- Holds a gearmotor and one end of a guide rod to the chassis of a robotic hand. Datum: motor axis at the motor's front face; z away from the motor, y toward the chassis.
- Motor: 12 mm, 5 mm pilot, M1.6 threads at x ±4.75.
- Rod: 3 mm, at x 4.7, y -5.6.
- Chassis face: y 6.2. M2 screws arrive through it at x ±4.3, z 3.8; a 2 mm dowel stands 1.8 mm proud at x 0, z 3.8.
- A slider comes down toward the motor: its nut, 8 mm round about the motor axis, to z 3.4, and its 4.6 mm sleeve on the rod to z 1.5. Its 2 mm stud at x 0, y -7.3 comes down to z 0.4, and to z -2.2, beside the motor, once the cord has been taken up.
- Chassis ribs leave 15 mm of width.
- Load: 82 mN m of motor torque, 30 N sideways from the rod. The cord's pull goes elsewhere. If a cord breaks, the slider's sleeve runs down onto the bracket and stops there, with up to 143 N toward the motor.
- 400 a year, dry.

Motor and rod must stay parallel, so one piece locates both. It is an L milled from 6061-T6, 14 mm wide, with its wall and bores cut in one set-up.

The wall is 1.5 mm thick. In use it only takes torque and 30 N from the rod, and every extra millimetre would lengthen the drive. A broken cord loads it harder: the sleeve then lands on it with 143 N, 8.8 mm in front of the foot. The motor's face stiffens the wall at its holes, but at the foot 1260 N mm on 14 x 1.5 mm make 240 MPa, against a yield of 276, and the twist and the motor's momentum come on top. The wall may bend, so check that it is still square to the foot when the cord is replaced, and change a bent bracket. It has the 5 mm pilot hole, two 1.8 mm screw holes and a 3.03 mm bore in which the rod is bonded.

The foot is 6 mm high and 3 mm thick, tapped M2 on both sides of the dowel hole. A round relief of 8.8 mm clears the slider and thins the foot's middle to 1.8 mm, just the length of the dowel that stands there. A 3 mm notch, open at the wall's front edge, lets the stud pass. Tumbling takes off the burrs.

The part in FreeCAD (millimetres):

```python
"""Motor bracket. Here the motor's axis stands at x 0, y 1.6, and its front face at z 0."""

import FreeCAD as App
import Part
from FreeCAD import Vector

RUN = 0.03
DOWEL_D = 2
MOTOR_PILOT = 5
MOTOR_HOLES = 9.5
SCREW_Y = 1.6
BLOCK_BACK = 7.8
ROD_AT = (4.7, -4)
ROD_D = 3
NUT_D = 8
STUD_AT = (0, -5.7, 1.3)
BRACKET_W, BRACKET_WALL, BRACKET_FRONT, BRACKET_FOOT, BRACKET_HEIGHT, BRACKET_SCREWS = 14, 1.5, -6.6, 3, 6, (4.3, 3.8)
NUT_ROOM, STUD_NOTCH = NUT_D + 0.8, 3
BRACKET_HOLES = ((0, SCREW_Y, MOTOR_PILOT), (-MOTOR_HOLES / 2, SCREW_Y, 1.8), (MOTOR_HOLES / 2, SCREW_Y, 1.8), (*ROD_AT, ROD_D + RUN))
Y = Vector(0, 1, 0)
Z = Vector(0, 0, 1)


def across(corners, width):
    """A side outline extruded evenly to both sides."""
    points = [Vector(-width / 2, y, z) for y, z in corners]
    return Part.Face(Part.makePolygon(points + points[:1])).extrude(Vector(width, 0, 0))


def hole(at, along, d, depth):
    return Part.makeCylinder(d / 2, depth, Vector(*at), along)


def notch(x, y, width, zs):
    """An upright slot with a round end, open toward -Y."""
    r = width / 2
    left, right = Vector(x - r, y, zs[0]), Vector(x + r, y, zs[0])
    sides = Part.makePolygon([left, Vector(x - r, y - 10, zs[0]), Vector(x + r, y - 10, zs[0]), right])
    end = Part.Arc(right, Vector(x, y + r, zs[0]), left).toShape()
    return Part.Face(Part.Wire(sides.Edges + [end])).extrude(Vector(0, 0, zs[1] - zs[0]))


piece = across(((BRACKET_FRONT, 0), (BLOCK_BACK, 0), (BLOCK_BACK, BRACKET_HEIGHT), (BLOCK_BACK - BRACKET_FOOT, BRACKET_HEIGHT),
                (BLOCK_BACK - BRACKET_FOOT, BRACKET_WALL), (BRACKET_FRONT, BRACKET_WALL)), BRACKET_W)
piece = piece.cut(hole((0, SCREW_Y, BRACKET_WALL), Z, NUT_ROOM, BRACKET_HEIGHT)).removeSplitter()
piece = piece.cut(notch(*STUD_AT[:2], STUD_NOTCH, (0, BRACKET_WALL)))
for x, y, d in BRACKET_HOLES:
    piece = piece.cut(hole((x, y, 0), Z, d, BRACKET_WALL))
for x, d in ((-BRACKET_SCREWS[0], 2), (0, DOWEL_D + RUN), (BRACKET_SCREWS[0], 2)):
    piece = piece.cut(hole((x, BLOCK_BACK, BRACKET_SCREWS[1]), -Y, d, BRACKET_FOOT))

result = piece.removeSplitter()
Part.show(result)
```
